- Connects a drone's leg to its landing skid; 800 a year.
- Datum: where the leg's axis crosses the skid's axis, at a right angle.
- The leg is a 20 mm tube. Its end stops 20 mm above the datum, and it must be gripped without a hole in it.
- The skid is a 16 x 1.5 mm tube that runs right through. It has one 4.5 mm hole in its side wall here, square to both axes, and must neither slide nor turn.
- The leg leans 19° from upright, sideways from the skid.
- Foam buffers on the skid begin 40 mm from the datum and touch the ground 18 mm below the skid's axis. This part must stay off the ground.
- Worst landing: 294 N upward from the skid into the leg.
- Mud, water, grit. Both tubes must be replaceable at a depot with hex keys.

Gripping without drilling suggests a split clamp. One slit can't grip both tubes: its jaws hinge under the skid, and have hardly closed there when they hold the leg. The body is turned from 6061-T6 bar, 28 mm across and 58 mm long, then cross-bored and slit on a mill.

The leg enters a 20.1 mm bore 26 mm deep and stands on its floor, so the 278 N of the worst landing that run along it pass as plain pressure. The lean leaves 96 N across the leg, which press on the bore's sides with 170 N at most, little for an M4 screw to hold. The skid runs through a 16.1 mm cross bore with about 6 mm of metal on either side.

A 2 mm slit runs from the mouth down into the skid's bore. An M4 screw crosses it in the solid metal between the leg's end and the skid, and pulls both jaws onto the leg.

The skid gets its own M4 set screw, tightened last. It threads through one jaw, passes the skid's hole and presses the far wall into the other jaw. That stops turning and sliding, and fixes the tee's place along the skid.

About 4 mm of metal lies under the skid. Even leaning by 19°, the lowest corner stays 3 mm off the ground while the foam is unloaded. How far the foam's 10 mm give under 294 N, and the skid bends between buffer and tee, is still to be measured: beyond 3 mm in all, the corner touches.

CAD program (build123d, mm):

```python
"""Skid tee. Slit from its mouth down into the skid's bore, so that a screw pinches the leg; a set screw, tightened last, presses the skid into the far jaw.

The origin is the middle of the mouth, and the leg comes in from +z; the brief's datum lies at z = -46."""

from build123d import *

LEG_D = 20
SKID_D = 16
TEE_D, TEE_SOCKET, TEE_SKID, TEE_L, TEE_PINCH, TEE_SLIT = 28, 26, 46, 58, 32, 2
SKID_SCREW_D = 4
LOW = (Align.CENTER, Align.CENTER, Align.MIN)
HIGH = (Align.CENTER, Align.CENTER, Align.MAX)
ALONG_X = Rot(0, 90, 0)


def turned(points, axis=Axis.Z):
    """A solid of revolution from (radius, length) points."""
    with BuildPart() as part:
        with BuildSketch(Plane.XZ if axis == Axis.Z else Plane.XY):
            Polygon(*(points if axis == Axis.Z else [(x, r) for r, x in points]), align=None)
        revolve(axis=axis)
    return part.part


TEE_OUTSIDE = ((TEE_D / 2 - 0.5, 0), (TEE_D / 2, -0.5), (TEE_D / 2, 3 - TEE_L), (TEE_D / 2 - 3, -TEE_L))
TEE_BORE = ((LEG_D / 2 + 0.55, 0), (LEG_D / 2 + 0.05, -0.5), (LEG_D / 2 + 0.05, -TEE_SOCKET))
TEE_SPOT = 10
SKID_SCREW_AT = Pos(0, 0, -TEE_SKID) * Rot(-90, 0, 0)

with BuildPart() as tee:
    add(turned([*TEE_OUTSIDE, (0, -TEE_L), (0, -TEE_SOCKET), *TEE_BORE[::-1]]))
    with Locations(Pos(0, 0, -TEE_SKID) * ALONG_X):
        Cylinder(SKID_D / 2 + 0.05, 2 * TEE_D, mode=Mode.SUBTRACT)
    Box(2 * TEE_D, TEE_SLIT, TEE_SKID, align=HIGH, mode=Mode.SUBTRACT)
    with Locations(Pos(0, TEE_D / 2, -TEE_PINCH) * Rot(-90, 0, 0)):
        CounterBoreHole(2.25, 4, TEE_D / 2 - TEE_SPOT, TEE_D / 2)
        Hole(2, TEE_D + 1)
    with Locations(SKID_SCREW_AT):
        Cylinder(SKID_SCREW_D / 2, TEE_D, align=LOW, mode=Mode.SUBTRACT)

result = tee.part
```
